Design the suction mouth in the base plate of a pool cleaning robot. Measure from the centre of the plate's opening, at its underside.

The opening is 130.8 by 32.8 mm there, with rounded corners, and its collar narrows upward by 0.6 degrees a side over 22 mm. Directly above the collar sits a filter inlet of 119 by 24 mm. An M4 screw, 26 mm from the centre on the short axis, moves your part down by up to 10 mm to suit the floor. The plate can be recessed by 2.5 mm round the opening: 75 mm to each side, 45 mm toward the screw and 25 mm away from it.

About 8.5 m³/h passes through. The part works in chlorinated water and may brush over tile edges. We need 40,000 a year.

The nozzle has to slide 10 mm without leaving its collar, and must not choke the flow. It is a rectangular sleeve on a flange, moulded in ABS.

The sleeve is 130 by 32 mm outside and shares the collar's 0.6 degree taper. Walls of 2.5 mm leave a bore of 125 by 27 mm, where 8.5 m³/h moves at 0.7 m/s. It stands 18.5 mm above the flange, so 8.5 mm still engages when it is right down. Raised, it ends 1 mm below the filter.

The flange is 2.5 mm thick and lies flush in its recess. On one side it grows into a triangular tab with a 4.4 mm hole for the screw. Six shallow finger grooves mark the tab. Bore and sleeve open along one line, so a plain two-part mould split at the flange makes it.

CAD program (CadQuery, mm):

```python
"""Nozzle, drawn in its place in the robot: the centre of the plate's opening, at its underside, is (-69, -76, 24). z runs up, and the screw lies toward +y."""

import math
import cadquery as cq

FINE_DRAFT = 0.6  # bores, ribs and deep walls
BASE_Z = 24
NOZZLE_AT = (-69, -76)
NOZZLE_SIZE = (130, 32)
NOZZLE_WALL = 2.5
NOZZLE_SCREW_Y, NOZZLE_FLANGE = -50, 4.5
CAGE_Z = 48.5


def tan(degrees):
    return math.tan(math.radians(degrees))


SEAT_Z = CAGE_Z - 2.5  # top of the collar, where the filter stands


def nozzle_sleeve(grow, z):
    """The sleeve's outline at height z, with every side moved outward."""
    long, wide = NOZZLE_SIZE
    return (
        cq.Sketch()
        .rect(long + 2 * grow, wide + 2 * grow)
        .vertices()
        .fillet(max(3 + grow, 0.4))
        .moved(cq.Location((0, 0, z)))
    )


def drafted_sleeve(grow, start, end):
    """The sleeve's outline drawn from start to end, narrowing by the draft."""
    return (
        cq.Workplane("XY", origin=(*NOZZLE_AT, 0))
        .placeSketch(
            nozzle_sleeve(grow, start),
            nozzle_sleeve(grow - (end - start) * tan(FINE_DRAFT), end),
        )
        .loft(ruled=True)
    )


x, y = NOZZLE_AT
x0, x1 = x - NOZZLE_SIZE[0] / 2 - NOZZLE_FLANGE, x + NOZZLE_SIZE[0] / 2 + NOZZLE_FLANGE
y0, y1 = y - NOZZLE_SIZE[1] / 2 - NOZZLE_FLANGE, y + NOZZLE_SIZE[1] / 2 + NOZZLE_FLANGE

# flange with the screw tab
nozzle = (
    cq.Workplane("XY", origin=(0, 0, BASE_Z))
    .polyline([(x0, y0), (x1, y0), (x1, y1), (x + 23, y1), (x, NOZZLE_SCREW_Y + 15), (x - 23, y1), (x0, y1)])
    .close()
    .extrude(NOZZLE_WALL)
    .edges("|Z and (<X or >X)")
    .fillet(3)
    .edges("|Z and >Y")
    .fillet(7)
    .edges("|Z")
    .edges(cq.selectors.BoxSelector((x - 24, y1 - 1, BASE_Z), (x + 24, y1 + 1, BASE_Z + NOZZLE_WALL)))
    .fillet(4)
)

nozzle = nozzle.union(drafted_sleeve(0, BASE_Z + NOZZLE_WALL, SEAT_Z - 1))
nozzle = nozzle.cut(drafted_sleeve(-NOZZLE_WALL, BASE_Z, SEAT_Z - 1))

for dx, long in ((7, 10), (11, 7), (15, 4)):  # finger grooves on the tab
    nozzle = nozzle.cut(
        cq.Workplane("XY", origin=(x, NOZZLE_SCREW_Y - 9, BASE_Z))
        .pushPoints([(-dx, 0), (dx, 0)])
        .box(1.4, long, 0.6, centered=(True, False, False))
    )

nozzle = nozzle.cut(
    cq.Workplane("XY", origin=(x, NOZZLE_SCREW_Y, BASE_Z)).circle(4.4 / 2).extrude(4)
)

result = nozzle
```
